A machine collects magnetic beads from 96 wells with spinning rods in disposable sleeves. A coil magnetises the rods. This is the standard rod; 95 are used in each machine.

Heights are from the rod's tip.

- Sleeve: bore 4.2 mm, tapering to 0.9 mm over the last 5.2 mm; mouth 6 mm across. Three ribs at 6 to 10 mm leave 3.91 mm between them. They grip with the wanted 2.5 N on a rod 0.04 mm larger.
- Bearings: plain acetal bores of 4.0 mm, at 90 to 96 and 126 to 132 mm.
- Gear: acetal, bore 3.92 mm, centred at 111 mm. It turns the rod and holds it endways against 2.5 N.
- Coil: at full depth its winding surrounds the rod from 78 to 186 mm. The rod should run right through, and must drop the beads when the current stops.
- A moving plate comes down to 222 mm.
- 3,000 rpm, in grease; damp air and ethanol.
- 14,250 a year.

The rod is magnet core, spindle and sleeve holder in one, so material and diameter matter most.

Ferritic stainless steel 430 carries flux and resists damp; the common grade 304 is hardly magnetic. It is soft-annealed so that little magnetism remains and the beads let go.

The body is ground to 3.95 mm, which gives the ribs their 0.04 mm of press. In the 4.0 mm bearings it leaves 0.05 mm of play. At the tip that allows 0.025 + 0.05 x 90 / 42 = 0.13 mm of lean.

At 220 mm long, the rod stands 34 mm above the winding and stays 2 mm below the moving plate. The lowest 5 mm taper to 0.8 mm. This follows the sleeve's inside and finds its 6 mm mouth even when 2.6 mm off centre.

From 107.5 to 114.5 mm a knurl of 4.0 mm bites into the gear, so that it can neither slip nor slide. The top edge has a 0.5 mm chamfer.

Rods are turned from bar, ground, knurled, then passivated.

The part in FreeCAD (millimetres):

```python
"""Rod."""

import FreeCAD as App
import Part
from FreeCAD import Vector

ROD_D, ROD_L, ROD_POINT, ROD_CHAMFER = 3.95, 220, 5, 0.5
KNURL_D = 4
KNURL_L = 7
GEARBOX_Z = 90
DISC = 6
CASE_H = 30
PINION_Z = GEARBOX_Z + DISC + CASE_H / 2

point = Part.makeCone(0.4, ROD_D / 2, ROD_POINT)
shaft = Part.makeCylinder(ROD_D / 2, ROD_L - ROD_CHAMFER - ROD_POINT, Vector(0, 0, ROD_POINT))
chamfer = Part.makeCone(ROD_D / 2, ROD_D / 2 - ROD_CHAMFER, ROD_CHAMFER, Vector(0, 0, ROD_L - ROD_CHAMFER))
knurl = Part.makeCylinder(KNURL_D / 2, KNURL_L, Vector(0, 0, PINION_Z - KNURL_L / 2))  # knurled for the pinion

result = shaft.multiFuse([point, chamfer, knurl]).removeSplitter()
Part.show(result)
```
